A plastic terminal tower, 113.5 high, is open on its left side, where it meets a busbar module. Design what closes it. Depths are from the module's front face (minus is forward), heights from its bottom edge.

- The tower's walls are 1.5 thick. Its front is an arc through depth/height -42/113.5, -53.8/40.5 and -53.6/0. Its back lies at depth -2 up to height 25.5, at 24.5 from there to 75, and up to 28.5 above. Five barbs, 2.8 wide, point inwards at its rim, at depth/height -49.7/78.3, -50.5/0, -5.8/0, 24.5/30.5 and 24.5/65.3.
- The module's side lies 0.2 from the closed face. It has a window from depth 4.6, height 44.1 to 51.7. The tower slides in from the front and must then stay, under a 135 N forward pull.
- Three live bars, 2 thick, pass through at heights 80, 92 and 104, depth 13 to 23.
- Two keys of the tower, heights 25.5 to 28.8 and 106 to 110.2, from depth 1.6 back, also pass through into the module. So does a shield behind the bars, from depth 23.35 and height 75 up.
- Copper links inside, with top faces at heights 100.2, 62.2 and 24.2, are pushed up by a screwdriver with about 75 N.
- The right end of the module's bar trough, heights 73 to 112, must be bridged as far as the module's cover, which is screwed on afterwards. The cover's end wall begins 11.5 in from the module's side and reaches depth 9.5.
- 500 V between phases.

The barbs are rigid, so the give has to be in this part. It is a 1.8 plate, injection moulded in flame-retardant glass-filled nylon in a plain open-and-shut mould. A slot beside each barb's seat makes the seat a sprung tab.

A pawl holds the tower in the module. It is 7 wide and 1.4 high, on a tongue 17.2 long cut free on three sides. Sliding in bends it about 1.2 at 16.4 from its root, a strain of 1.5 × 1.8 × 1.2 / 16.4² = 1.2%, once. Its steep face then stands behind the window's front edge and bears the pull at about 17 MPa.

Ledges inside lie 0.1 above the links and share the screwdriver's push with the tower. Ribs lap the tower's walls where live metal lies near the seam. Slots 2.3 high let the bars through, the top one running on into the notch for the tower's upper key, and an arm 1.5 thick bridges the end of the trough.

The model, in FreeCAD:

```python
"""Tower lid. x runs to the right from the module's middle, y is the depth and z the height."""

import math

import FreeCAD as App
import Part
from FreeCAD import Vector

DRAFT = 0.5
WALL = 1.5
RIB = 1.2
PLAY = 0.1
WELD_PLAY = 0.3
HEIGHT = 113.5
DEPTH = 28.5
TROUGH_FLOOR = 25
SILL_Z = 73
TOP_SCREW = (8, 110)
RAIL_Y = 24.5
HOOD_Y = (-24.5, 14.2)
SKIRT_Z = 106.2
TOWER_X, TOWER_MID, TOWER_NOSE, LID = (45.2, 63.5), 54.5, -56, 1.8
TOWER_FRONT = [(-42, HEIGHT), (-53.8, 40.5), (-53.6, 0)]
TOWER_BACK = [(-2, 0), (-2, 25.5), (RAIL_Y, 25.5), (RAIL_Y, HEIGHT)]  # the shield and the keys pass
SNAPS = [((-49.7, 78.3), -9.5, -1), ((-50.5, 0), 90, -1), ((-5.8, 0), 90, 1),
         ((RAIL_Y, 30.5), 180, -1), ((RAIL_Y, 65.3), 180, 1)]  # place, way in, side of the tab's root
SNAP_W = 2.8
SNAP_TAB = 10.5
KEYS = [(25.5, 28.8), (106, 110.2)]  # height
PAWL_Y, PAWL_Z, PAWL_BARB, PAWL_RAMP = (4.6, 21), (44.4, 51.4), 1.4, 4.5
CAP_X, CAP_Z, END_WALL_X, END_WALL_Y = 33.8, (73.25, 113.3), (32.3, 33.5), TOP_SCREW[0] + WALL
CABLE_Z = (104.5, 66.5, 28.5)
TOOL_W = 6.6
TOOL_DROP = 21.5
CLAMP_Y = (-29, -35.5, -38.5)
CABLE_STOP = 18
THROAT = 8.5
TOOL_FLOOR = [(-13.3, 0), (-1, -1.9), (7, -3), (10.5, -1.7), (13, -0.8), (24, 1.3), (29.5, 1.3)]
TOOL_GUIDE = 2.2
FLOOR_T = 1.4
PARTITIONS = [[(11.7, 97.7)], [(-1, 52.5), (11, 85.5)], [(-7.3, 10.3)]]  # the floors run on between the phases
BAR_Z = (104, 92, 80)
BAR_T = 2
BAR_W = 10
CRANK = 2
BAR_Y = TROUGH_FLOOR - BAR_W
LINK_DROP = 4.3


def rect(u0, u1, v0, v1):
    return [(u0, v0), (u1, v0), (u1, v1), (u0, v1)]


def span(middle, width):
    return middle - width / 2, middle + width / 2


def shift(path, depth):
    """Moves a line of corners to its right."""
    path = [Vector(*corner) for corner in path]
    normals = [(b - a).normalize().cross(Vector(0, 0, 1)) for a, b in zip(path, path[1:])]
    mitres = [(a + b) / (1 + a.dot(b)) for a, b in zip(normals[:1] + normals, normals + normals[-1:])]
    return [corner + mitre * depth for corner, mitre in zip(path, mitres)]


def inset(corners, depth):
    """Moves the sides of a counterclockwise outline inwards."""
    return shift(corners[-1:] + corners + corners[:1], -depth)[1:-1]


def band(path, near, far):
    """A strip from near to far under a line of corners."""
    return shift(path, far) + shift(path, near)[::-1]


def pull(corners, start, to, angle=DRAFT):
    """Extrudes a counterclockwise outline in y and z from one x to another, narrowing by the draft."""
    depth = abs(to - start) * math.tan(math.radians(angle))
    near = [Vector(start, c.x, c.y) for c in inset(corners, 0)]
    far = [Vector(to, c.x, c.y) for c in inset(corners, depth)]
    loops = [near, far]
    for i in range(len(near)):
        loops.append([near[i - 1], near[i], far[i], far[i - 1]])
    faces = [Part.Face(Part.makePolygon(loop + loop[:1])) for loop in loops]
    return Part.makeSolid(Part.makeShell(faces))


def at_snap(place, way, corners):
    """Lays corners at a snap of the tower, with their first axis pointing inside its outline."""
    turn = App.Rotation(Vector(0, 0, 1), way)
    return [Vector(*place) + turn.multVec(Vector(*corner)) for corner in corners]


def tool_floor(phase):
    """Corners of the wall that bears the screwdriver and parts two phases, from the front to the back."""
    y, sill, rest = CLAMP_Y[phase], CABLE_Z[phase] - TOOL_DROP, PARTITIONS[phase]
    return [(y + u, sill + v) for u, v in TOOL_FLOOR] + rest + [(RAIL_Y - 2, rest[-1][1])]


def terminal_ribs():
    """Ribs on the lid, as on the tower's wall."""
    ribs = []
    base = TOWER_X[0] + LID
    tip = TOWER_MID - THROAT / 2
    for y, z in zip(CLAMP_Y, CABLE_Z):  # ledges hold the links against the screwdriver's push
        low = z - LINK_DROP + PLAY
        ledge = pull(rect(y + 4, y + CABLE_STOP - WALL, low, low + LID), base, tip)
        edges = [e for e in ledge.Edges if e.BoundBox.XMin > tip - 0.01 and e.BoundBox.YLength > 1]
        ribs.append(ledge.makeChamfer(0.5, edges))
    for phase in range(3):  # guides of its shank
        guide = band(tool_floor(phase)[:2], -TOOL_GUIDE - RIB, -TOOL_GUIDE)
        ribs.append(pull(guide, base, TOWER_MID - TOOL_W / 2 - PLAY))
    return ribs


inner, outer = TOWER_X[0], TOWER_X[0] + LID

# plate inside the tower's outline, with its curved front
outline = [(TOWER_NOSE, 0)] + TOWER_BACK + [(TOWER_NOSE, HEIGHT)]
lid = pull(inset(outline, WALL + PLAY), outer, inner)
front = Part.Circle(*[Vector(0, y, z) for y, z in TOWER_FRONT])
radius = front.Radius - WALL - PLAY
lid = lid.common(Part.makeCone(radius, radius - LID * math.tan(math.radians(DRAFT)), LID,
                               Vector(outer, front.Center.y, front.Center.z), Vector(-1, 0, 0)))

# notches for the bars and the keys
bar_front = BAR_Y - CRANK - WELD_PLAY
notches = [rect(bar_front, DEPTH, *span(z, BAR_T + WELD_PLAY)) for z in BAR_Z]
notches.append(rect(bar_front, DEPTH, BAR_Z[0], SKIRT_Z))
notches += [rect(WALL, DEPTH, low - PLAY, high + PLAY) for low, high in KEYS]
for notch in notches:
    lid = lid.cut(pull(notch, outer, inner, -DRAFT))

for place, way, side in SNAPS:
    # seats of the tower's barbs
    seat = rect(0, WALL + 0.8, *span(0, SNAP_W + 0.8))
    lid = lid.cut(pull(at_snap(place, way, seat), inner, inner + LID / 2))
    # slots make each seat a sprung tab
    slot = [(0, -1.6), (0, -3.6), (4.6, -3.6), (4.6, SNAP_TAB), (3.4, SNAP_TAB), (3.4, -1.6)]
    slot = [(u, side * v) for u, v in slot][::side]
    lid = lid.cut(pull(at_snap(place, way, slot), inner, outer))

# a pawl drops into the module's side, and a pull on the cables presses it deeper
y0, y1 = PAWL_Y[0] - 0.8, PAWL_Y[1]
z0, z1 = PAWL_Z
lid = lid.cut(pull([(y0 - RIB, z0 - RIB), (y1, z0 - RIB), (y1, z0), (y0, z0),
                    (y0, z1), (y1, z1), (y1, z1 + RIB), (y0 - RIB, z1 + RIB)], inner, outer))
barb = [(0, 0), (0, PAWL_RAMP), (-PAWL_BARB, 1), (-PAWL_BARB, 0), (0, 0)]
barb = Part.makePolygon([Vector(inner + u, PAWL_Y[0] + v, z0) for u, v in barb])
parts = [Part.Face(barb).extrude(Vector(0, 0, z1 - z0))]

# ribs lap the tower's walls where live metal lies near the seam
paths = [tool_floor(phase)[1:4] for phase in range(3)]
paths += [tool_floor(phase)[len(TOOL_FLOOR) - 1:] for phase in range(2)]
laps = [band(path, FLOOR_T - 0.05, FLOOR_T + 0.9) for path in paths]
y, z = TOWER_BACK[1]
laps.append(band([(1, z), (y, z), (y, PARTITIONS[2][0][1] + PLAY)], WALL + PLAY, WALL + RIB))
parts += [pull(lap, outer, TOWER_MID - TOOL_W / 2) for lap in laps]
parts += terminal_ribs()

# bridge over the right end of the trough
parts.append(pull(rect(0, WALL, *CAP_Z), inner, CAP_X))
for foot_y, x in ((1, CAP_X), (END_WALL_Y, END_WALL_X[0])):  # a foot stands on the trough's rim and reaches under the cover
    parts.append(pull(rect(foot_y, HOOD_Y[1], SILL_Z + WALL + 0.15, SILL_Z + 3.3), inner, x))

result = lid.multiFuse(parts).removeSplitter()
Part.show(result)
```
